- The front of a robot's forearm: holds the tilting head and its two motors.
- Datum: wrist centre; x across, y back.
- Rear: tube flange at y = 549, eight M8 on Ø120 (first 16° above +x), a Ø6 dowel on the same circle at 38.5°, 8 proud, recess Ø86 x 6.
- Head: fills x = -45 to 65, radius 54 behind the tilt axis. Tilted 120°, its front corners, at x = -45 and 45, swing back to y = 90.
- Left: tilt reducer, flange Ø82 on a face at x = -58, pilot Ø63, six M5 on Ø73. Right: bearing Ø65 x 7 at x = 69 to 76. Both must be in line.
- Zeroing: a Ø4 gauge pin goes through the right cheek into the head, 49 from the tilt axis and 45° above straight ahead.
- Motors: 40 x 40 x 108 mm, crosswise, at y = 127.5 (left belt) and 175 (right), with plugs that reach 18 behind them. Each hangs on a plate, on a face at x = -68 (left) or 64 (right), with two M4 13 ahead of the shaft and 33 above and below it. Belts 9 wide, at x = -92 to -83 and 79 to 88, need access from outside.
- Four Ø4.5 leads arrive through the tube and need an anchor.
- Load: 100 N, up to 185 mm ahead and 50 mm to the side; tilt torque 56 N m at peak. Keep it light.
- 400 a year.

Hollow cheeks, a motor room and a tube in one piece call for a cored casting, and the weight calls for aluminium: A356, sand cast at this volume.

The tube is Ø78 with a 6 mm wall. At its flange 100 N x 734 mm = 73 N m gives only 3 MPa, so stiffness and casting set the wall. The flange has a 5 mm spigot and cored notches for the screw heads.

The gap runs from x = -47 to 67, 2 mm clear of the head each side, and 97 mm back, 7 clear of its corners at full tilt. A pad thickens the right rear corner: it reaches in to x = 61 and y = 73, 16 beside the head's front corners and 19 behind its round back. Each cheek is a long round-ended room, open outward for belt and pulleys, with eight M3 threads for a cover. Windows let the motors through and give access to their plugs.

The reducer's seat is Ø63 and the bearing's Ø65. Behind the bearing I open the wall to Ø63, so the reducer's seat can be bored through it from the right. Both seats are finished in one clamping, each to its own diameter, and line up. A lug over the rear motor takes the cable clamp.

The part in build123d (millimetres):

```python
"""Wrist fork. J5 is the head's tilt, driven on the left; J6 turns the tool, driven on the right."""

import math
from dataclasses import dataclass
from functools import cache
from build123d import *

FOREARM = 1052
STOCK = 3  # on the machined faces of the castings
DRAFT = 1  # of the cast walls, from where the mould parts
LEAN = math.tan(math.radians(DRAFT))
ROOT_R = 3
LEAD = 0.5  # lead-in chamfer of seats and shaft ends
PLAY = 0.04
PRESS = 0.02
J5_ZERO_PIN, J5_ZERO_R, J5_ZERO_ANGLE = 4, 49, 135
TUBE_FRONT = 503
FLANGE_R, FLANGE_PCD, FLANGE_SEAT, FLANGE_RECESS, FORK_CLOCK = 68, 120, 12, 86, 16
FLANGE_SPIGOT = FLANGE_RECESS - 0.1
NOTCH_R, NOTCH_STOCK, NOTCH_LENGTH = 8.5, 1.5, 32  # the notches are cored, and flare so that the sand holds
FORK_END, FORK_TUBE_R = FOREARM - TUBE_FRONT, 39
FORK_R, FORK_SPAN, FORK_LEFT, FORK_RIGHT, FORK_BOSS_R = 56, 160, -95, 90, 60
GAP_LEFT, GAP_RIGHT, GAP_BACK = -47, 67, 97
COVER_SCREW_R = 48
BELT_ROOM_R = 43
J5_SEAT, J5_MOTOR_Y, J5_LEDGE = -58, 127.5, -68
J6_MOTOR_Y = 175
J6_LEDGE = 64
RIGHT_FLOOR = 76
PLUG_WINDOW = (18, -20, 33)  # half width, sill and top of the window behind each wrist motor
FORK_CLIP_Y, FORK_CLIP_Z, FORK_LUG = 167, 27, (12, 14, 22.5)  # the lug over the J6 motor, to which the leads are clamped: thickness, width, lower end
PITCH = {3: 0.5, 4: 0.7, 5: 0.8, 6: 1, 8: 1.25, 10: 1.5, 12: 1.75, 16: 2}
CLEARANCE = {3: 3.4, 4: 4.5, 5: 5.5, 6: 6.6, 8: 9, 10: 11, 12: 13.5, 16: 18}
CAP_HEAD = {3: (5.5, 2.5), 4: (7, 3), 5: (8.5, 4), 6: (10, 5), 8: (13, 6), 10: (16, 8), 12: (18, 10), 16: (24, 14)}  # ISO 4762: head, key
J5_CASE = 82
J5_PILOT = 63
J5_CASE_BOLTS = (6, 73, 5)
FLANGE_BOLTS = (8, FLANGE_PCD, 8)
X, Y, Z = Vector(1, 0, 0), Vector(0, 1, 0), Vector(0, 0, 1)


def polar(r, angle):
    return r * math.cos(math.radians(angle)), r * math.sin(math.radians(angle))


def ring(bolts, start=None):
    """The spots of a bolt circle, which begins half a pitch from the plane's x."""
    count, pcd = bolts[:2]
    return [polar(pcd / 2, (180 / count if start is None else start) + k * 360 / count) for k in range(count)]


def facing(way, x=0, y=0, z=0):
    """The plane through a point that looks that way. Upright planes have their y up."""
    return Plane((x, y, z), x_dir=X if way.Z else Z.cross(way), z_dir=way)


def back(plane, offset=0):
    """The plane at an offset, looking the other way."""
    return Plane(plane.origin + plane.z_dir * offset, x_dir=plane.x_dir, z_dir=-plane.z_dir)


def closed(plane, bends):
    """A face from its corners, each given as the point where it is entered, the heading there and the point where it is left."""
    edges = []
    for (enter, heading, leave), (following, *_) in zip(bends, bends[1:] + bends[:1]):
        if (leave - enter).length > 1e-6:
            edges.append(Edge.make_tangent_arc(enter, heading, leave))
        if (following - leave).length > 1e-6:
            edges.append(Edge.make_line(leave, following))
    face = Face(Wire(edges))
    return plane * (face if face.normal_at().Z > 0 else -face)


def outline(plane, corners):
    """A polygon of corners (x, y) or (x, y, radius)."""
    points, bends = [Vector(*c[:2]) for c in corners], []
    for k, (corner, point) in enumerate(zip(corners, points)):
        before, after = (point - points[k - 1]).normalized(), (points[(k + 1) % len(points)] - point).normalized()
        reach = corner[2] * math.tan(math.radians(before.get_angle(after)) / 2) if len(corner) > 2 else 0
        bends.append((point - before * reach, before, point + after * reach))
    return closed(plane, bends)


def wrapped(plane, circles):
    """What a string encloses that runs anticlockwise round circles (x, y, radius); it passes inside those with a negative radius."""
    normals = []
    for (x0, y0, r0), (x1, y1, r1) in zip(circles, circles[1:] + circles[:1]):
        run = Vector(x1 - x0, y1 - y0)
        lean = (r0 - r1) / run.length
        normals.append(run.normalized() * lean + run.normalized().cross(Z) * math.sqrt(1 - lean * lean))
    return closed(plane, [(Vector(x, y) + normals[k - 1] * r, Z.cross(normals[k - 1]), Vector(x, y) + normals[k] * r) for k, (x, y, r) in enumerate(circles)])


def rect(plane, x0, x1, y0, y1, r=0):
    return outline(plane, [(x0, y0, r), (x1, y0, r), (x1, y1, r), (x0, y1, r)])


def centred(plane, w, h, r=0, at=(0, 0)):
    return rect(plane, at[0] - w / 2, at[0] + w / 2, at[1] - h / 2, at[1] + h / 2, r)


def leaning(plane, x0, x1, half):
    """A rectangle from x0 to x1 whose ends lean in by the draft, both ways from the plane's x axis."""
    return outline(plane, [(x0, 0), (x0 + half * LEAN, -half), (x1 - half * LEAN, -half), (x1, 0), (x1 - half * LEAN, half), (x0 + half * LEAN, half)])


def disc(plane, d, at=(0, 0)):
    return plane * Pos(*at) * Face(Wire.make_circle(d / 2))


def section(profile, plane=Plane.XY):
    """Half a section of (radius, height) corners, to be revolved about the plane's z."""
    return outline(Plane(plane.origin, x_dir=plane.x_dir, z_dir=-plane.y_dir), profile)


def axis_of(plane):
    return Axis(plane.origin, plane.z_dir)


def chamfered(profile):
    """A profile with its corners (radius, height, chamfer) broken."""
    out = []
    for k, corner in enumerate(profile):
        point = Vector(*corner[:2])
        for other in (profile[k - 1], profile[(k + 1) % len(profile)]) if len(corner) > 2 else (None,):
            cut = point + (Vector(*other[:2]) - point).normalized() * corner[2] if other else point
            out.append((round(cut.X, 3), round(cut.Y, 3)))
    return out


@dataclass(frozen=True)
class Holes:
    """Holes that go down from a plane. kind: drill, ream or tap (d is then the thread, depth its length)."""
    name: str
    kind: str
    plane: Plane
    spots: list
    d: float
    depth: float
    through: bool = False
    counterbore: tuple = ()  # diameter, and how far it rises above the plane
    countersink: float = 0
    onward: float = 0  # a passage that is drilled on to this depth
    fine: float = 0  # the pitch of a fine thread
    drill_point: float = 140

    @property
    def pitch(self):
        return (self.fine or PITCH[self.d]) if self.kind == "tap" else 0

    @property
    def drill(self):
        return round(self.d - self.pitch + 0.01, 1) if self.kind == "tap" else self.d

    @property
    def drilled(self):
        return self.onward or self.depth + (0 if self.through else 2.5 * self.pitch)

    def solids(self):
        r, core = self.d / 2, self.drill / 2
        top = [(0, self.counterbore[1]), (self.counterbore[0] / 2, self.counterbore[1]), (self.counterbore[0] / 2, 0)] if self.counterbore else [(0, 0)]
        mouth = [(self.countersink / 2, 0), (r, r - self.countersink / 2)] if self.countersink else [(r, 0)]
        point = [(core, -self.depth), (core, -self.drilled)] if self.drilled > self.depth else []
        tip = 0 if self.through or self.kind == "ream" else core / math.tan(math.radians(self.drill_point / 2))
        hole = Solid.revolve(section([*top, *mouth, (r, -self.depth), *point, (0, -self.drilled - tip)]), 360, Axis.Z)
        return [self.plane * Pos(*spot) * hole for spot in self.spots]


@dataclass(frozen=True)
class Seat:
    """A round face or bore, cut down to its floor on the plane from rise above it. cored: the hole that it starts from."""
    name: str
    plane: Plane
    d: float
    rise: float
    cored: float = 0
    lead: float = 0  # height of a fit's mouth, which is chamfered

    def solids(self):
        r = self.d / 2
        mouth = [(r, self.lead - LEAD), (r + LEAD, self.lead), (r, self.lead)] if self.lead else []
        top = [(r, self.rise)] if self.rise > self.lead else []
        return [Solid.revolve(section([(0, 0), (r, 0), *mouth, *top, (0, self.rise)], self.plane), 360, axis_of(self.plane))]


@dataclass(frozen=True)
class Flat:
    """A face or pocket of w by h with corners of r, cut down to the plane from rise above it. cored: the narrow side of an opening in it."""
    name: str
    plane: Plane
    w: float
    h: float
    r: float
    rise: float
    cored: float = 0

    def solids(self):
        return [Solid.extrude(centred(self.plane, self.w, self.h, self.r), self.plane.z_dir * self.rise)]


def cutters(cuts):
    return [solid for cut in cuts for solid in cut.solids()]


def tapped(name, plane, bolts, depth, start=None, **more):
    return Holes(name, "tap", plane, ring(bolts, start), bolts[2], depth, **more)


def cleared(name, plane, bolts, depth, start=None, **more):
    return Holes(name, "drill", plane, ring(bolts, start), CLEARANCE[bolts[2]], depth, True, **more)


def notches(plane, start):
    """The cored notches for the screw heads round a flange, whose joint face is the plane."""
    return [wrapped(plane.offset(FLANGE_SEAT + NOTCH_STOCK), [(x, y, NOTCH_R), (1.3 * x, 1.3 * y, NOTCH_R + 2)]) for x, y in ring(FLANGE_BOLTS, start)]


def screw_seats(plane, start):
    return [Seat("screw seat", plane.offset(FLANGE_SEAT).shift_origin(plane.from_local_coords((*spot, FLANGE_SEAT))), CAP_HEAD[8][0] + 1.5, NOTCH_STOCK) for spot in ring(FLANGE_BOLTS, start)]


def raw_flange(plane, profile):
    """A tube as cast, from its flange's joint face on the plane; the mould parts on the plane's x and z, and the ends have draft in their stock."""
    across, end = Plane(plane.origin, x_dir=plane.z_dir, z_dir=plane.x_dir), profile[-1][1]
    with BuildPart() as tube:
        revolve(section([(0, -STOCK), (FLANGE_R, -STOCK), *profile, (0, end)], plane), axis_of(plane))
        extrude(leaning(across, -STOCK, end, FLANGE_R + 1), FLANGE_R + 1, both=True, mode=Mode.INTERSECT)
        with BuildPart():
            extrude(disc(plane, FLANGE_SPIGOT + 2 * STOCK), -5 - STOCK)
            extrude(leaning(across, -5 - STOCK, 10, FLANGE_R), FLANGE_R, both=True, mode=Mode.INTERSECT)
    return tube.part


FORK_FACE = facing(-Y, y=FORK_END)  # the joint face, looking into the fork
LEFT_FACE, RIGHT_FACE = facing(-X, FORK_LEFT, FORK_SPAN / 2), facing(X, FORK_RIGHT, FORK_SPAN / 2)
COVER_SPOTS = [(u * FORK_SPAN / 2, v * COVER_SCREW_R) for u in (-1, 0, 1) for v in (1, -1)] + [(u * (FORK_SPAN / 2 + COVER_SCREW_R), 0) for u in (1, -1)]
J5_FACE = facing(-X, J5_SEAT)
J5_PLATE_FACE = Plane((J5_LEDGE, J5_MOTOR_Y, 0), x_dir=Y, z_dir=-X)
J6_PLATE_FACE = Plane((J6_LEDGE, J6_MOTOR_Y, 0), x_dir=Y, z_dir=X)
WRIST_PLATE_SPOTS = [(-13, 33), (-13, -33)]
FORK_CLIP = Holes("harness clip screw", "tap", facing(-X, 0, FORK_CLIP_Y, FORK_CLIP_Z), [(0, 0)], 4, FORK_LUG[0], True)


def stadium(plane, r):
    """The outline of the cheeks, on a plane through their middle."""
    return wrapped(plane, [(-FORK_SPAN / 2, 0, r), (FORK_SPAN / 2, 0, r)])


@cache
def fork_rooms():
    """The tube with the motor room, and the belt room of each cheek with a window for one motor and one for the other's plugs"""
    half, sill, top = PLUG_WINDOW
    with BuildPart() as middle:
        revolve(section([(0, -20), (FORK_TUBE_R - 6, -20), (FORK_TUBE_R - 6, 290, 10), (FORK_R - 9, 312, 10), (FORK_R - 9, 385), (0, 385)], FORK_FACE.rotated((0, 90, 0))), axis_of(FORK_FACE))
        extrude(wrapped(Plane.YZ.offset(J5_LEDGE + 10), [(GAP_BACK + 11, -45, 5), (FORK_SPAN, 0, 50), (GAP_BACK + 11, 45, 5)]), J6_LEDGE - J5_LEDGE - 20)
        thick, wide, low = FORK_LUG
        extrude(outline(Plane.YZ, [(FORK_CLIP_Y + side * half_width, z, r) for side, half_width, z, r in ((-1, wide / 2, low, 4), (1, wide / 2, low, 4), (1, wide, FORK_R, 0), (-1, wide, FORK_R, 0))]), thick, mode=Mode.SUBTRACT)
    with BuildPart() as left:
        extrude(stadium(facing(-X, J5_LEDGE - STOCK, FORK_SPAN / 2), BELT_ROOM_R), 40)
        extrude(wrapped(Plane.YZ.offset(J5_SEAT - STOCK), [(0, 0, BELT_ROOM_R), (GAP_BACK - 46, 0, BELT_ROOM_R)]), -20)
        extrude([rect(Plane.YZ.offset(-50), J5_MOTOR_Y - 23, J5_MOTOR_Y + 23, -23, 27, 6), rect(Plane.YZ.offset(-50), J6_MOTOR_Y - half, J6_MOTOR_Y + half, sill, top, 10), disc(Plane.YZ.offset(GAP_LEFT + 5), 55)], -30)
    with BuildPart() as right:
        extrude(stadium(facing(X, RIGHT_FLOOR, FORK_SPAN / 2), BELT_ROOM_R), 30)
        extrude(disc(Plane.YZ.offset(J6_LEDGE + STOCK), 2 * BELT_ROOM_R, (FORK_SPAN, 0)), 20)
        extrude([rect(Plane.YZ.offset(45), J6_MOTOR_Y - 23, J6_MOTOR_Y + 23, -23, 27, 9), rect(Plane.YZ.offset(45), J5_MOTOR_Y - half, J5_MOTOR_Y + half, sill, top, 10), disc(Plane.YZ.offset(GAP_RIGHT - 5), 55)], 35)
    return middle.part, left.part, right.part


@cache
def fork_skin():
    gap = rect(Plane.XY, GAP_LEFT, GAP_RIGHT, -100, GAP_BACK, 5)
    with BuildPart() as fork:
        extrude(stadium(LEFT_FACE.offset(STOCK), FORK_R), -(FORK_RIGHT - FORK_LEFT + 2 * STOCK))
        extrude([gap, -gap], 80, taper=-DRAFT, mode=Mode.SUBTRACT)
        fillet(fork.edges().filter_by(lambda e: all(GAP_LEFT - 2 < (e @ t).X < GAP_RIGHT + 2 and math.hypot(min((e @ t).Y, 0), (e @ t).Z) > FORK_R - 1e-3 and (e @ t).Y < GAP_BACK + 2 for t in (0, 0.5, 1))), 2)
        with BuildPart():  # pad in the gap's right corner
            pad = rect(Plane.XY, GAP_RIGHT - 6, GAP_RIGHT + 5, 0, GAP_BACK + 10)
            extrude([pad, -pad], FORK_R, taper=DRAFT)
            extrude(outline(Plane.YZ, [(GAP_BACK + 5, 2 - FORK_R), (GAP_BACK + 5, FORK_R - 2), (GAP_BACK - 22, 30, 12), (GAP_BACK - 24, 0), (GAP_BACK - 22, -30, 12)]), FORK_RIGHT, mode=Mode.INTERSECT)
        add(raw_flange(FORK_FACE, [(FLANGE_R, 17, 5), (FORK_TUBE_R, 36, 20), (FORK_TUBE_R, 284, 10), (FORK_R - 3, 308, 16), (FORK_R - 3, 385)]))
        fillet(fork.edges(Select.NEW), ROOT_R)
        revolve(section([(0, -88), (FORK_R - 1, -88), (FORK_BOSS_R, -78, 8), (FORK_BOSS_R, GAP_LEFT - 3, 2), (FORK_R - 3, GAP_LEFT - 1.5), (0, GAP_LEFT - 1.5)], Plane.YZ), Axis.X)  # boss round the J5 reducer
    return fork.part


@cache
def fork_casting():
    with BuildPart() as fork:
        add(fork_skin())
        extrude(notches(FORK_FACE, FORK_CLOCK), NOTCH_LENGTH, mode=Mode.SUBTRACT)
        add(fork_rooms(), mode=Mode.SUBTRACT)
    return fork.part


FORK_SPIGOT = chamfered([(FLANGE_R + 1, 0), (FLANGE_SPIGOT / 2, 0), (FLANGE_SPIGOT / 2, -5, LEAD), (30, -5), (30, -10), (FLANGE_R + 1, -10)])
FORK_CUTS = [
    Flat("left cover face", LEFT_FACE, FORK_SPAN + 2 * FORK_R + 4, 2 * FORK_R + 4, 40, STOCK),
    Holes("left cover screws", "tap", LEFT_FACE, COVER_SPOTS, 3, 8),
    Seat("J5 case face", J5_FACE, J5_CASE + 2, STOCK, 55),
    Seat("J5 case seat", J5_FACE.offset(J5_SEAT - GAP_LEFT - 1), J5_PILOT + PLAY, GAP_LEFT - J5_SEAT + 1, 55, GAP_LEFT - J5_SEAT + 1),
    tapped("J5 case screws", J5_FACE, J5_CASE_BOLTS, GAP_LEFT - J5_SEAT, through=True),
    Flat("J5 plate face", J5_PLATE_FACE, 52, 82, 6, STOCK),
    Holes("J5 plate screws", "tap", J5_PLATE_FACE, WRIST_PLATE_SPOTS, 4, 10, True),
    Flat("right cover face", RIGHT_FACE, FORK_SPAN + 2 * FORK_R + 4, 2 * FORK_R + 4, 40, STOCK),
    Holes("right cover screws", "tap", RIGHT_FACE, COVER_SPOTS, 3, 8),
    Seat("head bearing seat", facing(X, RIGHT_FLOOR - 7), 65 - PRESS, 7, 55, 7),
    Seat("head bearing relief", facing(X, GAP_RIGHT - 1), J5_PILOT + PLAY, RIGHT_FLOOR - GAP_RIGHT - 6, 55),  # the boring head passes it to finish both seats in line
    Holes("J5 zero pin", "ream", facing(X, FORK_RIGHT), [polar(J5_ZERO_R, J5_ZERO_ANGLE)], J5_ZERO_PIN, FORK_RIGHT - GAP_RIGHT, True),
    Seat("J6 plate face", facing(X, J6_LEDGE, FORK_SPAN), 2 * BELT_ROOM_R - 1, STOCK),
    Holes("J6 plate screws", "tap", J6_PLATE_FACE, WRIST_PLATE_SPOTS, 4, 10, True),
    FORK_CLIP,
    *screw_seats(FORK_FACE, FORK_CLOCK),
    cleared("flange screws", back(FORK_FACE), FLANGE_BOLTS, FLANGE_SEAT, -FORK_CLOCK),
    Holes("dowel", "ream", back(FORK_FACE), [polar(FLANGE_PCD / 2, -FORK_CLOCK - 22.5)], 6, 9),
]

with BuildPart() as fork:
    add(fork_casting())
    revolve(section(FORK_SPIGOT, FORK_FACE), axis_of(FORK_FACE), mode=Mode.SUBTRACT)
    add(cutters(FORK_CUTS), mode=Mode.SUBTRACT)

result = fork.part
```
